A two-stage blower needs the partition between its stages. Air leaves the first impeller outward, swirling almost 80° from radial toward rising angles. Your part must bring it back to the axis without swirl, for the second impeller.

Datum: the front impeller case's rear face, on the blower's axis; plus is downstream.
- Case rim: 89 inside, 95 outside. The next housing, 93 outside, clamps your part against it.
- Inside the rim and flush with it, the case has a 10 mm post round each screw, and a block that walls in the leads from -54° to -27°, inward to 37 mm radius. Keep the vanes clear of them.
- First impeller: 70 across, back face at -6.5. Second: 70 across, blades start at +3, from 16 mm radius. Both turn at 14,000 rpm.
- Four 3.5 mm screws pass at radius 41.5, at 0°, 90°, 180° and 270°.
- Five leads pass at radius 40.5: three mains leads at -50°, -46° and -42°, two sensor leads at -35° and -31°. Keep the groups apart.

Flow is about 350 l/min, cold. 3,000 a year.

Curved vanes on a thin plate are a moulding's work. I use flame-retardant PA6-GF30, because mains leads pass through it, and everything draws along the axis.

The plate is 2 mm thick and 91 across, so it rests on the case's rim inside the next housing's outline. Eight vanes stand 5.5 mm high on its upstream side. That leaves 1 mm to each impeller, close enough to guide the air and safe if a shaft runs out a little.

Each vane is a single arc, 1.4 mm thick. At 41 mm radius it stands about 76° from radial, to meet the swirl, and at 20 mm it points straight at the axis. The air then turns through a 36 mm eye into the second impeller.

Four 3.8 mm holes clear the screws. The leads get two separate slots, 3 mm wide, beyond the impellers' tips.

CAD program (build123d, mm):

```python
"""Diffuser."""

import math
from build123d import *

DRAFT = 1.5
CAST_FILLET = 1
MOULD_DRAFT = 1
DIFFUSER_T = 2
BLOWER_CONE_D = 93
BLOWER_BOLT_R = 41.5
DIFFUSER_EYE = 36
RETURN_VANES = (8, 20, 41, (6, -1, -24))
RETURN_VANE_H = 5.5
VANE_T = 1.4
BLOWER_LEAD_R, BLOWER_DUCTS, BLOWER_LEAD_W = 40.5, [(-50, -46, -42), (-35, -31)], 3  # one duct for earth and mains and one for the two sensors, walled off from the impellers
BASE = (Align.CENTER, Align.CENTER, Align.MIN)


def polar(radius, angle, about=(0, 0)):
    return about[0] + radius * math.cos(math.radians(angle)), about[1] + radius * math.sin(math.radians(angle))


def heading(a, b):
    return math.degrees(math.atan2(b[1] - a[1], b[0] - a[0]))


BLOWER_BOLTS = [polar(BLOWER_BOLT_R, 90 * k) for k in range(4)]


def rod(d, z0, z1, at=(0, 0)):
    return Solid.make_cylinder(d / 2, z1 - z0, Plane((*at, z0)))


def drill(d, z0, z1, *places):
    """Holes along z in the part that is being built."""
    add([rod(d, z0, z1, at) for at in places or [(0, 0)]], mode=Mode.SUBTRACT)


def belt(*circles, z=0):
    """The face inside a taut line round circles (centre, radius), given anticlockwise."""
    pairs = list(zip(circles, circles[1:] + circles[:1]))
    normals = [heading(a, b) - math.degrees(math.acos((r - s) / math.dist(a, b))) for (a, r), (b, s) in pairs]
    edges = []
    for k, ((a, r), (b, s)) in enumerate(pairs):
        wrap = (normals[k] - normals[k - 1]) % 360
        edges.append(Edge.make_three_point_arc(*[(*polar(r, normals[k] - wrap * part, a), z) for part in (1, 0.5, 0)]))
        edges.append(Edge.make_line((*polar(r, normals[k], a), z), (*polar(s, normals[k], b), z)))
    return Face(Wire(edges))


def drafted(outline, z0, z1, angle=DRAFT, edge=CAST_FILLET):
    """A casting's wall or core: the outline at z0 narrows by the draft toward z1, where its edge is rounded."""
    body = Solid.extrude(Pos(0, 0, z0) * outline, (0, 0, z1 - z0))
    body = body.draft(body.faces().filter_by(Plane.XY, reverse=True), Plane((0, 0, z0), z_dir=(0, 0, z1 - z0)), angle)
    return body.fillet(edge, body.edges().filter_by_position(Axis.Z, z1 - 0.1, z1 + 0.1)) if edge else body


def feet(piece, *levels):
    """The edges at which bosses rise from a casting's faces on these levels."""
    faces = [face for face in piece.faces().filter_by(Plane.XY) if any(abs(face.center().Z - z) < 0.1 for z in levels)]
    return [edge for face in faces for wire in face.inner_wires() for edge in wire.edges()]


def lead_duct(angles, wall=0, out=0):
    """The section of a duct for leads at these angles, with a wall round it, and drawn outward by "out"."""
    first, *_, last = angles
    corners = [(0, first), *([(out, first), (out, last)] if out else []), (0, last)]
    return belt(*[(polar(BLOWER_LEAD_R + more, angle), BLOWER_LEAD_W / 2 + wall) for more, angle in corners])


def vanes(count, inner, outer, angles, root, tip):
    """A ring of curved blades that stand on the level "root"."""
    arc = Edge.make_three_point_arc(*map(polar, (inner, (inner + outer) / 2, outer), angles))
    blade = drafted(Face(Wire([arc]).offset_2d(VANE_T / 2)), root, tip, MOULD_DRAFT, 0)
    return [Rot(0, 0, 360 * k / count) * blade for k in range(count)]


with BuildPart() as diffuser:
    Cylinder(BLOWER_CONE_D / 2 - 1, DIFFUSER_T, align=BASE)
    add(vanes(*RETURN_VANES, 0, -RETURN_VANE_H))  # they lead the air back in to the second stage
    fillet(feet(diffuser, 0), 0.5)
    drill(DIFFUSER_EYE, 0, DIFFUSER_T)
    drill(3.8, 0, DIFFUSER_T, *BLOWER_BOLTS)
    add([drafted(lead_duct(angles), 0, DIFFUSER_T, MOULD_DRAFT, 0) for angles in BLOWER_DUCTS], mode=Mode.SUBTRACT)

result = diffuser.part
```
